We need 20,000 latches a year for a centrifuge lid that must stay locked without power, under a pull of 45 N. The latch swings on a 7.2 mm journal, our origin (x sideways, y up, mm); the lid's striker is a 2 mm strap centred on x = 0, with an opening 5 mm wide from y = 23.5 to 32.5 above a 3 mm bar, and it comes down from above and must push the latch towards +x by itself. A 2.5 mm solenoid pin at (7, 14) moves 3.7 mm straight towards +x to unlock and is sprung back with 2 to 3 N, a 4 mm stop screw sits at (-11, -5.3), and for emergencies a rod rises from below at x = -19.5, 7 mm in front of the latch.

The lid's pull must never turn the latch, so the hook's flat underside lies straight above the pivot, at y = 24.3. It reaches from x = 2.5 to -3.2, right through the strap, with 0.8 mm of play over the bar. The nose above it slopes, so that the descending bar pushes the latch aside.

Swinging 14° carries the tip to x = 2.8, clear of the strap's face at x = 1. Because the solenoid pin moves straight while the latch turns, it works in an upright slot, 2.7 mm wide with 3 mm between its end centres.

The tail rests on the stop screw. Its end is bent square into a pad 9 mm wide that reaches 12 mm in front of the latch, over the rod. Lifting it takes about 2 N: 2.9 x 14 / 19.5.

The latch is blanked and pierced in one stroke from 2 mm stainless 304, then bent. The 2 mm hook passes easily through the 5 mm opening.

CAD program (OpenSCAD, mm):

```openscad
// Latch.

$fn = 96;

RELEASE_AT = [-91, -19.5];
PIVOT_Z = 29;
LATCH_T = 2;
HOOK_Z = 53.3;
HOOK_TIP = -3.2;
JOURNAL_D = 7.2;
LINK_Y = 7;
LINK_Z = 43;
LINK_PIN = [2.5, 10];
STOP_AT = [-11, 23.7];
RELEASE_Z = 20;
RELEASE_PAD = [14, 9];

eps = 0.01;

hook = HOOK_Z - PIVOT_Z;
link = LINK_Z - PIVOT_Z;
tail = STOP_AT[1] + 2 - PIVOT_Z;
left = RELEASE_AT[1] - RELEASE_PAD[1] / 2;
right = RELEASE_AT[1] + RELEASE_PAD[1] / 2;
corner = [RELEASE_AT[1], RELEASE_Z - PIVOT_Z, LATCH_T];

function arc(c, r, from, to, n = 24) =
    [for (i = [0:n]) let (a = from + (to - from) * i / n) c + r * [cos(a), sin(a)]];

// A sheet of thickness t bent square with inner radius t; its legs run a along x and b along y from the outer corner.
module angle_section(t, a, b) {
    polygon(concat(
        [[a, 0], [a, t]],
        arc([2 * t, 2 * t], t, 270, 180),
        [[t, b], [0, b]],
        arc([2 * t, 2 * t], 2 * t, 180, 270)
    ));
}

// Rounds all corners, inner ones first.
module rounded(r) {
    offset(r = r) offset(delta = -r)
        offset(r = -r) offset(delta = r)
            children();
}

module outline(tab_end) {
    polygon([
        [left, tab_end], [right, tab_end], [right, tail], [0, tail], [7, 0], [11.5, 10], [11.5, 19],
        [8.5, hook + 7.5], [2.5, hook + 7.5], [HOOK_TIP, hook], [2.5, hook], [2.5, 5], [left, tail + 4.5]
    ]);
    circle(7.5);
}

// The area around the hook's catching edge, which has the smaller radii.
module hook_area() {
    translate([-5, hook - 2]) square([10, 5]);
}

// About its pivot: the hook straight above it, the tail for the stop to -x. The release pad's tab hangs from the tail to y = tab_end.
module latch_blank(tab_end) {
    difference() {
        union() {
            difference() {
                rounded(1.5) outline(tab_end);
                hook_area();
            }
            intersection() {
                rounded(0.5) outline(tab_end);
                offset(delta = eps) hook_area();
            }
        }
        circle(JOURNAL_D / 2 + 0.1);
        translate([LINK_Y, link + 1.1])
            hull()
                for (y = [-1.5, 1.5])
                    translate([0, y]) circle((LINK_PIN[0] + 0.2) / 2);
    }
}

// The bent release pad, from its outer corner, with its free corners rounded by r.
module release_pad(r) {
    intersection() {
        rotate([0, 90, 0])
            linear_extrude(RELEASE_PAD[1] + 2, center = true)
                angle_section(LATCH_T, RELEASE_PAD[0], 3 * LATCH_T);
        rotate([90, 0, 0])
            linear_extrude(10 * LATCH_T, center = true)
                hull() {
                    for (x = [-1, 1])
                        translate([x * (RELEASE_PAD[1] / 2 - r), r - RELEASE_PAD[0]]) circle(r);
                    translate([-RELEASE_PAD[1] / 2, 0]) square([RELEASE_PAD[1], 1]);
                }
    }
}

union() {
    difference() {
        linear_extrude(LATCH_T) latch_blank(-20);
        translate([corner[0] - RELEASE_PAD[1], corner[1] + 2 * LATCH_T - 20, -5])
            cube([2 * RELEASE_PAD[1], 20, 10]);
    }
    translate(corner) release_pad(1.5);
}
```
